A cantilever bracket carries a board conveyor beside a machine, and this is its rear side wall. Taking the top corner at the mounting face as datum, the wall must join a 2 mm top sheet of DC01 steel, later painted, that reaches 507 mm out, and a back plate that reaches 355 mm down. The opposite wall is already folded from the top sheet, 353 mm away over the outside faces. Its lower edge is an arc of 550 mm radius, hollow toward the outside, from 475 mm out and 32 mm down to 67 mm out and 355 mm down, and both sides should look alike. This wall carries 150 N, which may enter as far as 485 mm out. 200 a year, indoors.

The obvious way is to fold this wall from the top sheet as well. But its leg would be as long as the top is wide, and the first wall would meet the press brake's ram during the second fold. So it is a flat blank, laser-cut and welded on.

It is 2 mm DC01, like the sheet that it joins, which welds evenly and takes the same paint. Its upper edge lies 2 mm below the datum, so it fits under the top sheet and the seam runs along the corner.

The outline follows the opposite wall's arc. Strength is no issue: with all 150 N at 485 mm, the highest stress comes about 415 mm out, where the wall is 44 mm deep. There 150 x 70 = 10,500 N mm over 651 mm³ gives 16 MPa. Toward the root the wall deepens to 353 mm, faster than the moment grows.

The model, in build123d:

```python
"""Bracket cheek."""

from build123d import *

X, Y, Z = Vector(1, 0, 0), Vector(0, 1, 0), Vector(0, 0, 1)
ARM_ROOT = -245
ARM_TIP = -752
ARM_Z = 700
ARM_T = 2
ARM_BOTTOM = 345
ARM_LIP = 32
CURVE_START = -720
CURVE_END = -312
CURVE_R = 550


def outline(corners):
    """A sketch from its corners (u, v) or (u, v, radius)."""
    with BuildSketch(mode=Mode.PRIVATE) as sketch:
        Polygon(*[corner[:2] for corner in corners], align=None)
        for u, v, radius in (corner for corner in corners if len(corner) > 2):
            fillet(sketch.vertices().sort_by_distance((u, v, 0))[0], radius)
    return sketch.sketch


def prism(corners, along, start, end, mode=Mode.ADD):
    """Extrudes an outline from start to end along "X" (drawn in y, z), "Y" (in x, z) or "Z" (in x, y)."""
    plane, way = {"X": (Plane.YZ.offset(start), X), "Y": (Plane.XZ.offset(-start), Y), "Z": (Plane.XY.offset(start), Z)}[along]
    sketch = outline(corners) if isinstance(corners, list) else corners
    extrude(plane * sketch, amount=end - start, dir=way, mode=mode)


def cheek_outline(top):
    """The side of the infeed bracket up to this height, from the bracket's root and top."""
    tip, low = ARM_TIP - ARM_ROOT, ARM_BOTTOM - ARM_Z
    start, end = (CURVE_START - ARM_ROOT, -ARM_LIP), (CURVE_END - ARM_ROOT, low)
    with BuildSketch(mode=Mode.PRIVATE) as sketch:
        with BuildLine():
            RadiusArc(start, end, CURVE_R)
            Polyline(end, (0, low), (0, top), (tip, top), (tip, -ARM_LIP), start)
        make_face()
    return sketch.sketch


with BuildPart() as part:
    prism(cheek_outline(-ARM_T), "Y", 0, ARM_T)  # welded on, as a second fold would meet the brake's ram

result = part.part
```
